- Side wall of the electronics cover on a drone. It stands on a flat metal deck and carries a flat lid, 35 mm apart.
- Datum: deck centre, x forward, y left, z up from the deck.
- Six round posts, 5 mm across and 35 long, join deck and lid at (125, ±15.5), (39, ±58.5), (-86, ±42). They take the screw load.
- Inside: flight controller 82 x 50 at the centre, receiver 40 x 24 at (0, 72), transmitter 22 x 36 at (-73, 0), with their leads.
- A pilot's camera looks forward on y = 0, z = 18. Its lens reaches x = 133 and its shield is 22 wide. Camera and shield are already on the deck when the wall comes down.
- A snap-in rocker switch, body 12.8 x 19.1, goes in the right front side.
- Dust, sun and splashes from wet grass. Needed: 100 a year.

This is a light screen that carries no flight load, but it has many corners and six places to locate. I print it in PA12 powder: at 100 a year a mould would not pay.

The wall is 1.5 mm thick and drawn exactly as tall as the posts, so that lid and deck close on it without bending. A powder print strays by about 0.3 mm at this size: where the wall stands proud of the posts, its top edge is rubbed down on flat abrasive paper until the lid rests on all six. Its fourteen flat sides step out round the receiver and draw in toward nose and tail. Six sleeves, 8 mm outside with a 5.4 bore, slip over the 5 mm posts and hold the wall in place, so it needs no screws.

The camera window is 20 mm wide and 29 high, and open at the bottom, because the wall has to drop over a lens that already sticks out past it. The shield behind is wider than the window and closes it. The right front side is flat where the switch sits, with a 12.9 x 19.2 opening at half height for its barbs.

The part in CadQuery (millimetres):

```python
"""Lid wall."""

import cadquery as cq

ARM_Z = 312
PLATE = 1.5
GAP = 25  # between the deck and the plate below it
SLEEVE_BORE, SLEEVE_D = 5.4, 8
WALL = 1.5
TOP_Z = ARM_Z + GAP / 2 + PLATE  # top of the deck, where the wall's own z is 0; ARM_Z, TOP_Z and CAMERA_Z count from the drone's zero, 326 lower
LID_H = 35
LID_OUTLINE = [(130, 20), (104, 25), (42, 63), (26, 95), (-26, 95), (-42, 63), (-93, 45)]
LID_POSTS = [(125, 15.5), (39, 58.5), (-86, 42)]
CAMERA_Z = 344
SWITCH_CUT = (12.9, 19.2)


def both_sides(half):
    """A closed outline from its left half."""
    return [*half, *((x, -y) for x, y in reversed(half))]


def pair(point):
    return [(point[0], -point[1]), point]


def outline(points, inset):
    return cq.Workplane("XY").polyline(points).close().offset2D(-inset, "intersection")


LID_POINTS = [p for post in LID_POSTS for p in pair(post)]
CHEEK = (cq.Vector(*LID_OUTLINE[1]) + cq.Vector(*LID_OUTLINE[2])) * 0.5
CHEEK_WAY = (cq.Vector(*LID_OUTLINE[1]) - cq.Vector(*LID_OUTLINE[2])).normalized()
SWITCH_PLANE = cq.Plane(
    origin=(CHEEK.x, -CHEEK.y, LID_H / 2),
    xDir=(CHEEK_WAY.x, -CHEEK_WAY.y, 0),
    normal=(-CHEEK_WAY.y, -CHEEK_WAY.x, 0),
)

wall = outline(both_sides(LID_OUTLINE), 0.3).extrude(LID_H).cut(
    outline(both_sides(LID_OUTLINE), 0.3 + WALL).extrude(LID_H)
)
sleeves = cq.Workplane("XY").pushPoints(LID_POINTS).circle(SLEEVE_D / 2).extrude(LID_H)
bores = cq.Workplane("XY").pushPoints(LID_POINTS).circle(SLEEVE_BORE / 2).extrude(LID_H)

# camera window
window = (
    cq.Workplane("YZ")
    .workplane(offset=LID_OUTLINE[0][0])
    .rect(20, 2 * (CAMERA_Z - TOP_Z + 11))
    .extrude(-3)
    .edges("|X")
    .fillet(2)
)
switch = cq.Workplane(SWITCH_PLANE).rect(*SWITCH_CUT).extrude(-3)

result = wall.union(sleeves).cut(bores).cut(window).cut(switch)
```
